Two removable tail panels plug into a drone's tail cone, each rising 41° above level. This part, inside the cone, receives both.

Datum: the fuselage axis at the front bulkhead's middle plane. "Out" is measured from the axis in each panel's plane.

- Bulkheads: 3 mm thick, the second 260 mm aft; each has a 6.2 mm hole on the axis.
- Cone: outside half-width 89 and height 99 at 60 aft; 70 and 84 at 240 aft. Skin 1 mm, bondable. Over each arm it has a slot for the rods, plug and screw, 9 mm wide seen from above, from 79 to 218 aft.
- Rods, both swept back 25° as they run out: 10 mm diameter, inner end 137 aft and 22 out; 6 mm, inner end 73 aft and 60 out.
- A servo socket 10 × 5 × 10 mm, its mating face 183 aft and 73 out, facing outward along the rods.
- A vertical M3 × 5 insert, top at 212 aft, 61 sideways, 35 up.
- Load: 35 N square to each panel, 260 out.
- 150 a year; damp air, −10 to 45 °C.

The panels are only true to each other if all the bores share one piece. With 41° and 25° combined, milling would need many setups, so I print it in nylon powder.

Two arms, 2 mm thick with windows, form a V on a 9 mm core. The core ends in 6 mm pegs that enter the bulkheads and set the block's height and side position.

The large rod enters about 66 mm. The panel's 35 N acts some 175 mm beyond the skin, giving 6 N·m, or roughly 140 N at each end of the bore. Walls of about 1.85 mm round a 10.3 mm bore carry that. Behind them the arm's 2 mm sheet alone would be too weak, for the load is square to it. 6 N·m over the 80 mm from skin to axis puts 75 N on the core; if the boss ended with the bore, 17 mm from the axis, that would bend the sheet with 1.3 N·m. Spread over the 70 mm between the windows this is already 28 MPa, and it would peak beside the boss, while the nylon breaks at about 48. So the 14 mm boss runs on, solid, into the core, some 22 mm further. There 1.3 N·m makes only 5 MPa; the most is about 10 MPa, from some 2 N·m where the bore leaves the boss hollow. The 6 mm rod has its own bore and stops the panel from twisting.

Along each arm's outer edge runs a flange up to 20 mm wide and about 2.4 thick, shaped to the cone. It gives the glue an area instead of a thin edge: the full width ahead of and behind the cone's slot, but only a strip of some 3 mm along it. About 1400 mm² is left on each arm, which 140 N shears at 0.1 MPa. A boss holds the insert, with a 5 mm passage above it for the screw.

The model, in CadQuery:

```python
"""Tail block. A V inside the cone, pegged between two bulkheads, with sockets for both panels' rods and plugs.

x runs forward, y to the left and z up from the fuselage's axis; the front bulkhead's middle plane is at x = -440.
"""

import math
import cadquery as cq

GLUE = 0.12  # glue line between a skin and what it covers
PLY = 3
INSERT_L = 5
NOSE = 672
NOSE_ROUND = 220
HULL_WALL = 1
HULL = (  # x, half width, height above and depth below the chord plane, size of the blend into the wing
    (-920, 17, 21, 16, 1),
    (-862, 36, 44, 34, 1),
    (-820, 52, 64, 51, 1),
    (-680, 70, 84, 73, 1),
    (-500, 89, 99, 92, 4),
    (-300, 116, 108, 105, 78),
    (-50, 145, 124, 111, 90),
    (200, 158, 131, 100, 90),
    (410, 136, 124, 78, 95),
    (680, 110, 108, 62, 25),
)
MID_X = -440
TAIL_X = -700
ROOT = 250
WING_FRONT, WING_BACK = 327, -188  # leading and trailing edge at the root
FRONT_SWEEP, BACK_SWEEP = 0.32, 0.05
CREST = 0.3  # thickest place of every aerofoil, as a part of its chord
WING_HIGH = {1: 0.08, -1: 0.04}  # upper and lower side, as parts of the chord
VEE = 41
TAIL_RODS = ((76, 10, -166, 274), (150, 6, -158, -86))  # ahead of the hinge, diameter, from and to along it
TAIL_PLUG_AT, TAIL_PLUG = (56, -100), (10, 5, 10)
TAIL_LOCK = (-652, 61, 35)
TAIL_BLOCK = (-686, -498)
PEG_D = 6


def faired(rows, x):
    """A table's values at x, on curves that pass through its rows and never overshoot them."""
    k = min(max(sum(row[0] < x for row in rows) - 1, 0), len(rows) - 2)
    step = rows[k + 1][0] - rows[k][0]
    t, values = min(max((x - rows[k][0]) / step, 0), 1), []
    for i in range(1, len(rows[0])):
        rate = [(rows[j + 1][i] - rows[j][i]) / (rows[j + 1][0] - rows[j][0]) for j in (max(k - 1, 0), k, min(k + 1, len(rows) - 2))]
        p, q = (2 * a * b / (a + b) if a * b > 0 else 0 for a, b in zip(rate, rate[1:]))
        values.append((1 - t) ** 2 * ((1 + 2 * t) * rows[k][i] + t * step * p) + t * t * ((3 - 2 * t) * rows[k + 1][i] + (t - 1) * step * q))
    return values


def crossing(f, inside, outside):
    """Where f rises through 0 between two places."""
    for _ in range(26):
        middle = (inside + outside) / 2
        inside, outside = (middle, outside) if f(middle) < 0 else (inside, middle)
    return inside


def blend(a, b, size):
    """The smaller of two distances, with a fillet of that size where they meet."""
    return min(a, b) - max(size - abs(a - b), 0) ** 2 / (4 * size)


def wing_edges(y):
    return WING_FRONT - FRONT_SWEEP * (y - ROOT), WING_BACK - BACK_SWEEP * (y - ROOT)


def foil_shape(part):
    """An aerofoil at that part of its chord: how far into the elliptic nose, and how far down the tapering back."""
    u = max(part - CREST, 0) / (1 - CREST)
    return max(1 - part / CREST, 0), u * u * (1.5 - 0.5 * u) if u < 1 else 1.5 * u - 0.5


def curve(points):
    return cq.Edge.makeSpline([cq.Vector(*p) for p in points], parameters=list(range(len(points))))


def band(first, second):
    """Two smooth lines that run side by side, joined at their ends."""
    ends = [cq.Edge.makeLine(cq.Vector(*first[k]), cq.Vector(*second[k])) for k in (0, -1)]
    return cq.Wire.assembleEdges([curve(first), curve(second), *ends])


def foil_measure(edges, high, x, y, z):
    """Below 0 inside a straight-tapered panel."""
    front, back = edges(y)
    nose, drop = foil_shape((front - x) / (front - back))
    return (math.hypot(z / (high * (front - back)), nose) - 1 + drop) * WING_HIGH[1] * (front - back)


def wing_measure(x, y, z, side):
    return foil_measure(wing_edges, WING_HIGH[side], x, y, z)


def hull_measure(x, y, z, side):
    """Below 0 inside the fuselage: elliptic sections with an elliptic nose, blended into the wing, which is rounded off beyond the root."""
    half, above, below, size = faired(HULL, x)
    body = (math.hypot(y / half, z / (above if side > 0 else below), max(x - NOSE + NOSE_ROUND, 0) / NOSE_ROUND) - 1) * half
    return blend(body, -blend(-wing_measure(x, y, z, side), (ROOT + 50 - y) / 2, 14), size)


def depth_in(measure, x, y, z, side, inset):
    """Below 0 where the point lies more than inset under the surface; y and z count from the middle."""
    m = measure(x, y, z, side)
    if not inset:
        return m
    rise = math.hypot(measure(x + 0.01, y, z, side) - m, measure(x, y + 0.01, z, side) - m, measure(x, y, z + 0.01, side) - m) / 0.01
    return m + inset * rise


def under(measure, point, inset=0.0):
    x, y, z = point
    return depth_in(measure, x, abs(y), abs(z), 1 if z >= 0 else -1, inset)


def surface_point(measure, start, way, inset=0.0):
    """Where a line from a point inside comes within inset of the outside."""
    line = list(zip(start, way))
    run = crossing(lambda t: under(measure, [s + t * w for s, w in line], inset), 0, 200)
    return tuple(s + run * w for s, w in line)


def hull_patch(plane, length, width, outer, count=16, points=12):
    """The fuselage's inside over a rectangle of the plane, from an inset down to the plane."""
    sections = []
    way = plane.zDir.toTuple()
    for k in range(count + 1):
        row = [plane.toWorldCoords((length * (k / count - 0.5), width * (j / points - 0.5), 0)).toTuple() for j in range(points + 1)]
        top = [surface_point(hull_measure, start, way, outer) for start in row]
        sections.append(band(top, row))
    return cq.Solid.makeLoft(sections)


ALONG_Y = cq.Location((0, 0, 0), (1, 0, 0), -90)
TAIL_PLACE = cq.Location((0, 0, 0), (1, 0, 0), VEE)
TAIL_HINGE = cq.Location((-716, 140, 0), (0, 0, 1), 25)
TAIL_PLUG_PLACE = TAIL_HINGE * cq.Location((*TAIL_PLUG_AT, 0)) * ALONG_Y
TAIL_INSERT_AT = cq.Location(TAIL_LOCK)


def slab(x0, x1, y0, y1, z0, z1):
    """A box between two corners."""
    return cq.Workplane(origin=(x0, y0, z0)).box(x1 - x0, y1 - y0, z1 - z0, centered=False)


def window(x, y, length, width, radius):
    """A cutter for a rounded rectangle."""
    return cq.Workplane(origin=(x, y, 0)).box(length, width, 10).edges("|Z").fillet(radius)


def tail_cone(inset):
    """The tail cone under a panel's root, in the panel's axes."""
    roll = math.radians(VEE)
    plane = cq.Plane(origin=(-630, 0, 0), xDir=(1, 0, 0), normal=(0, math.cos(roll), math.sin(roll)))
    return cq.Workplane(obj=hull_patch(plane, 420, 56, inset, count=48).moved(TAIL_PLACE.inverse))


def tail_rod(rod, grow, start, end):
    x, diameter, *_ = rod
    plane = cq.Plane(TAIL_HINGE * cq.Location((x, start, 0)) * ALONG_Y)
    return cq.Workplane(plane).circle(diameter / 2 + grow).extrude(end - start)


def tail_plug_room(grow, start, end):
    width, high, _ = TAIL_PLUG
    return (
        cq.Workplane(cq.Plane(TAIL_PLUG_PLACE))
        .workplane(offset=start)
        .rect(width + 2 * grow, high + 2 * grow)
        .extrude(end - start)
    )


start, end = TAIL_BLOCK
screw = cq.Plane(TAIL_PLACE.inverse * TAIL_INSERT_AT)

arm = (
    slab(start, end, 0, 110, -1, 1)
    .cut(window(-650, 32, 48, 36, 12))
    .cut(window(-542, 36, 40, 44, 12))
)
for rod in TAIL_RODS:
    arm = arm.union(tail_rod(rod, 2, rod[2] - 2, -60))
arm = (
    arm.union(tail_plug_room(2, -TAIL_PLUG[2] - 2, 0))
    .union(cq.Workplane(screw).workplane(offset=-INSERT_L - 2).circle(5).extrude(40))
    .union(slab(start, end, 30, 120, -10, 10).cut(tail_cone(HULL_WALL + 2.5)))
    .intersect(tail_cone(HULL_WALL + GLUE))
)
for rod in TAIL_RODS:
    arm = arm.cut(tail_rod(rod, 0.15, rod[2] - 0.5, 0))
arm = (
    arm.cut(tail_plug_room(0.1, -TAIL_PLUG[2], 0))
    .cut(tail_plug_room(0.4, 0, 40))
    .cut(tail_plug_room(-0.5, -30, 0))
    .cut(cq.Workplane(screw).circle(2).extrude(INSERT_L + 2, both=True))
    .cut(cq.Workplane(screw).circle(2.5).extrude(40))
)

core = cq.Workplane("YZ", origin=(TAIL_X + PLY / 2, 0, 0)).circle(4.5).extrude(MID_X - TAIL_X - PLY)
peg = cq.Workplane("YZ", origin=(TAIL_X - PLY / 2, 0, 0)).circle(PEG_D / 2).extrude(MID_X - TAIL_X + PLY)
boss = cq.Workplane(obj=tail_rod(TAIL_RODS[0], 2, -192, TAIL_RODS[0][2] - 2).val().moved(TAIL_PLACE))

result = (
    cq.Workplane(obj=arm.val().moved(TAIL_PLACE))
    .mirror("XZ", union=True)
    .union(core)
    .union(peg)
    .union(boss)  # the large bores' bosses run on, solid, to just past the core's axis
    .union(boss.mirror("XZ"))
)
```
